We need the gear that drives a hollow reducer in a robot's base joint. Heights count upward from the reducer's input flange, which is 150 mm across and has eight M8 threads on a 128 mm circle. A pinion of module 2.5 with 28 teeth runs 175 mm from the axis, its teeth from −5 to 19 mm. The gear also carries the inner ring of a 100 × 125 × 13 mm bearing from 31 to 44 mm; that bearing's housing, 151 mm across its lower face, starts at 31 mm. A fixed tube of 80 mm passes through the middle, and the reducer's case lies at −18 mm. Torque peaks at 175 N m, at up to 750 rpm in grease. Yearly need: 300.

A centre distance of 175 mm at module 2.5 leaves 112 teeth for this gear. The peak torque puts 175 / 0.14 = 1,250 N on a tooth. Over a face of 20 mm that is about 55 MPa at the root, easy for case-hardened 16MnCr5.

It is turned from a ring, drilled, hobbed and hardened, then ground on the flanks of its teeth and where it locates: in a recess of 150 mm, 3 mm deep, that fits over the reducer's flange, and on the bearing seat. The reducer thus centres the gear.

The web stays solid and takes eight M8 screws. Their heads end at 25 mm, 6 mm under the bearing housing. A hub of 108 mm rises between them to give the bearing its shoulder at 31 mm. The bore of 86 mm clears the fixed tube by 3 mm all round and leaves 7 mm of wall under the bearing.

CAD program (FreeCAD, mm):

```python
"""J1 centre gear. Z counts from the underside of the robot's base; the reducer's input flange lies at z = 326."""

import math
import FreeCAD as App
import Part
from FreeCAD import Vector

CLEARANCE = {3: 3.4, 4: 4.5, 5: 5.5, 6: 6.6, 8: 9, 10: 11, 12: 13.5, 16: 17.5, 20: 22}
TIGHT = 0.01                            # a bearing's inner ring is this tight on its shaft, k5; its outer ring slides in an H7 seat. In aluminium a tight ring has twice this


def polar(radius, angle):
    return radius * math.cos(math.radians(angle)), radius * math.sin(math.radians(angle))


def circle_of(pcd, count, first=None):
    """Points on a bolt circle; without a first angle they straddle the axes."""
    first = 180 / count if first is None else first
    return [polar(pcd / 2, first + k * 360 / count) for k in range(count)]


def spun(profile):
    """A solid of revolution about Z, from corners (diameter, height)."""
    points = [Vector(d / 2, 0, z) for d, z in profile]
    return Part.Face(Part.makePolygon(points + points[:1])).revolve(Vector(0, 0, 0), Vector(0, 0, 1), 360)


SLEEVE_D = 80
B6820_BORE, B6820_WIDTH = 100, 13
J1_MODULE, J1_COUNT = 2.5, 112
J1_BEARING_Z = 357
BACKLASH = 0.05                         # of each gear: its tooth gaps are this much wider than half the pitch. The flanks are drawn at their finished size, as ground after hardening


def stepped(start, *steps, chamfer=0.5):
    """Corners of a stepped outside, from pairs (diameter, z where it ends), with both ends chamfered. A negative chamfer suits a bore."""
    points, z = [], start
    for d, end in steps:
        points += [(d, z), (d, end)]
        z = end
    first, last, c = points[0][0], points[-1][0], abs(chamfer)
    return [(first - 2 * chamfer, start), (first, start + c), *points[1:-1], (last, z - c), (last - 2 * chamfer, z)]


def tip_d(module, count):
    return module * (count + 2)


J1_HUB_Z = 326
J1_HUB_D = 150
J1_TEETH_START, J1_TEETH_END = J1_HUB_Z - 3, J1_HUB_Z + 17
J1_TOP_Z = J1_BEARING_Z + B6820_WIDTH
OUTSIDE = stepped(J1_TEETH_START, (tip_d(J1_MODULE, J1_COUNT), J1_TEETH_END), (108, J1_BEARING_Z), (B6820_BORE + TIGHT, J1_TOP_Z))
INSIDE = stepped(J1_TEETH_START, (J1_HUB_D, J1_HUB_Z), (SLEEVE_D + 6, J1_TOP_Z), chamfer=-0.5)


def half_gap(module, count, radius, backlash=BACKLASH):
    """Half the angle of a tooth gap at a radius, for a pressure angle of 20 degrees."""
    involute = lambda angle: math.tan(angle) - angle
    base = module * count / 2 * math.cos(math.radians(20))
    return math.degrees((math.pi * module / 2 + backlash) / (module * count) - involute(math.radians(20)) + involute(math.acos(min(1, base / radius))))


def tooth_gap(m, z, level):
    """The section of a gap about +X; the root lies outside the base circle."""
    root, tip = m * (z / 2 - 1.25), m * (z / 2 + 1.1)
    radii = [root + (tip - root) * f for f in (0, 0.12, 0.35, 0.65, 1)]
    flanks = [[Vector(*polar(r, side * half_gap(m, z, r)), level) for r in radii] for side in (-1, 1)]
    curves = []
    for flank in flanks:
        curve = Part.BSplineCurve()
        curve.interpolate(flank)
        curves.append(curve.toShape())
    tip_line = Part.makeLine(flanks[0][-1], flanks[1][-1])
    root_line = Part.makeLine(flanks[1][0], flanks[0][0])
    return Part.Face(Part.Wire([curves[0], tip_line, curves[1], root_line]))


axis = Vector(0, 0, 1)

# The seam of the turned body lies in a tooth gap, so that every tooth tip is one face
body = spun([*OUTSIDE, *INSIDE[::-1]]).rotated(Vector(0, 0, 0), axis, 180 / J1_COUNT)

# Clearance holes for the gear's bolts
depth = J1_TEETH_END - J1_HUB_Z + 1
holes = [Part.makeCylinder(CLEARANCE[8] / 2, depth + 1, Vector(x, y, J1_TEETH_END - depth)) for x, y in circle_of(128, 8)]
body = body.cut(holes)

# The gaps of the spur gear; a tooth stands on +X
gap = tooth_gap(J1_MODULE, J1_COUNT, J1_TEETH_START - 1).extrude(Vector(0, 0, J1_TEETH_END - J1_TEETH_START + 2))
gaps = [gap.rotated(Vector(0, 0, 0), axis, (k + 0.5) * 360 / J1_COUNT) for k in range(J1_COUNT)]

result = body.cut(gaps)
Part.show(result)
```
